Turning this nut on a hub's M85 x 2 thread sets a clutch's torque against springs of up to 9 kN; a fitter does it with a hand tool, through 13 marked settings 24 degrees apart, 1 mm either way at most. Heights count from its face on a 112 mm lock ring, 5 mm thick, which has 24 evenly spaced 6.6 mm holes on a 50 mm radius for an M6 locking screw. The hub ends at 18.5 mm; above it a fixed cover measures 81.2 mm across up to 22.8 mm, where a shoulder must stop the nut after 1 mm outward, then 83.7 mm up to 29.7 mm, with a 2 mm O-ring on an 80.6 mm floor at 26.4 mm and a mark on top over each of the lock ring's holes. Outside, a sliding ring of 125.3 mm bore reaches 3 mm, or 5.2 mm in a trip, and needs sealing from splash water. Production is 400 a year.

The nut must seal inside and outside and still be reached by a wrench, so it is a 125 mm sleeve, 36 mm high. C45 is enough for 15 mm of M85 thread. It is turned from tube and nickel plated against splash.

Its lower end surrounds the lock ring and carries an O-ring groove with a 121 mm floor, for 14% squeeze. An 84 mm bore squeezes the cover's O-ring by 15%. Between bore and thread, an 81.6 mm lip meets the cover's shoulder as the outward stop.

Eight slots, 10 mm wide and 4.5 mm deep, take a DIN 1810 hook wrench. They are 16 mm long, start well above the sliding ring and have round ends for the end mill.

The locking hole is threaded only over its lowest 9 mm, and a shallow seat at the top takes a sealing washer. The scale is engraved. So are four index marks, which meet the cover's marks where the screw finds a hole, at most 7.5 degrees from a setting.

The part in CadQuery (millimetres):

```python
"""Adjusting nut. Its face on the lock ring, the brief's zero height, lies at z = 74 (LOCK_TOP)."""

import cadquery as cq

EDGE = 0.5
THREAD_D = 85
LOCK_TOP = 74
LOCK_HOLE = 6.6
NUT_D, NUT_TOP, NUT_BORE = 125, 105, 84
NUT_Z, NUT_RECESS_D = 69, 114
NUT_RELIEF_D, NUT_RELIEF_Z = 85.6, 89
LIP_D, LIP_Z, LIP_TOP = 81.6, 93.8, 95.8  # outward stop, against the cover
SLOT_N, SLOT_W, SLOT_L, SLOT_FLOOR, SLOT_MOUTH = 8, 10, 16, 58, 61.9  # for a DIN 1810 hook wrench
LOCK_R = 50
LOCK_THREAD_L = 9
WASHER_SEAT, WASHER_SUNK = 10.1, 0.7  # it stands proud, so that the head bears on it alone
SCALE_N, SCALE_STEP, SCALE_R = 13, 24, 48.5  # 40 to 100 % in steps of 5
SCALE_TICKS = ((45, SCALE_R), (56, 59))
SCALE_HALF = (SCALE_N - 1) * SCALE_STEP / 2
SCALE_ANGLES = [i * SCALE_STEP - SCALE_HALF for i in range(SCALE_N) if i != SCALE_N // 2]  # the screw marks 70 %
INDEX_N, INDEX_TICK = 4, (41, 47)
LINE_DEPTH, TICK_DEPTH = 0.2, 0.5  # 90 degree engraving
SCREW_D = 6
NUT_SEAL = (120, 2.5, 121, 3.3, 72)


def turned(*section):
    """A body of revolution from its half section, given as (diameter, z)."""
    return (
        cq.Workplane("XZ")
        .polyline([(d / 2, z) for d, z in section])
        .close()
        .revolve(360, (0, 0, 0), (0, 1, 0))
    )


def tick(span, z, depth):
    """What a 90 degree engraver takes out along +x."""
    cut = (
        cq.Workplane("YZ", origin=(span[0], 0, 0))
        .polyline([(-depth, z), (0, z - depth), (depth, z)])
        .close()
        .extrude(span[1] - span[0])
    )
    for r in span:
        cut = cut.union(cq.Workplane(obj=cq.Solid.makeCone(0, depth, depth, pnt=cq.Vector(r, 0, z - depth))))
    return cut


def wrench_slot():
    """One slot on +x, with its chamfered mouth."""
    slot, mouth = [
        cq.Workplane("YZ", origin=(x, 0, NUT_TOP))
        .slot2D(2 * SLOT_L, SLOT_W, 90)
        .extrude(NUT_D / 2 + EDGE - x, taper=taper)
        for x, taper in ((SLOT_FLOOR, 0), (SLOT_MOUTH, -45))
    ]
    return slot.union(mouth)


def cut_around(body, tool, angles):
    """Cut the tool out of the body at each angle about the z axis."""
    for a in angles:
        body = body.cut(tool.rotate((0, 0, 0), (0, 0, 1), a))
    return body


_, _, seal_floor, seal_width, seal_z = NUT_SEAL

nut = turned(
    (NUT_RECESS_D, NUT_Z), (NUT_D - 2 * EDGE, NUT_Z), (NUT_D, NUT_Z + EDGE),
    (NUT_D, seal_z - seal_width / 2), (seal_floor, seal_z - seal_width / 2),
    (seal_floor, seal_z + seal_width / 2), (NUT_D, seal_z + seal_width / 2),
    (NUT_D, NUT_TOP - EDGE), (NUT_D - 2 * EDGE, NUT_TOP),
    (NUT_BORE + 2 * EDGE, NUT_TOP), (NUT_BORE, NUT_TOP - 2 * EDGE),
    (NUT_BORE, LIP_TOP), (LIP_D, LIP_TOP), (LIP_D, LIP_Z),
    (NUT_RELIEF_D, LIP_Z), (NUT_RELIEF_D, NUT_RELIEF_Z), (THREAD_D, NUT_RELIEF_Z),
    (THREAD_D, LOCK_TOP), (NUT_RECESS_D, LOCK_TOP),
)

nut = cut_around(nut, wrench_slot(), [i * 360 / SLOT_N for i in range(SLOT_N)])

nut = (
    nut.copyWorkplane(cq.Workplane("XY", origin=(0, 0, NUT_TOP)))
    .pushPoints([(LOCK_R, 0)])
    .cboreHole(SCREW_D, LOCK_HOLE, NUT_TOP - LOCK_TOP - LOCK_THREAD_L)
    .pushPoints([(LOCK_R, 0)])
    .hole(WASHER_SEAT, WASHER_SUNK)
)

nut = nut.cut(turned((2 * (SCALE_R - LINE_DEPTH), NUT_TOP), (2 * SCALE_R, NUT_TOP - LINE_DEPTH),
                     (2 * (SCALE_R + LINE_DEPTH), NUT_TOP)))
for span in SCALE_TICKS:
    nut = cut_around(nut, tick(span, NUT_TOP, LINE_DEPTH), SCALE_ANGLES)

index = tick(INDEX_TICK, NUT_TOP, TICK_DEPTH)
nut = cut_around(nut, index, [i * 360 / INDEX_N for i in range(INDEX_N)])

result = nut
```
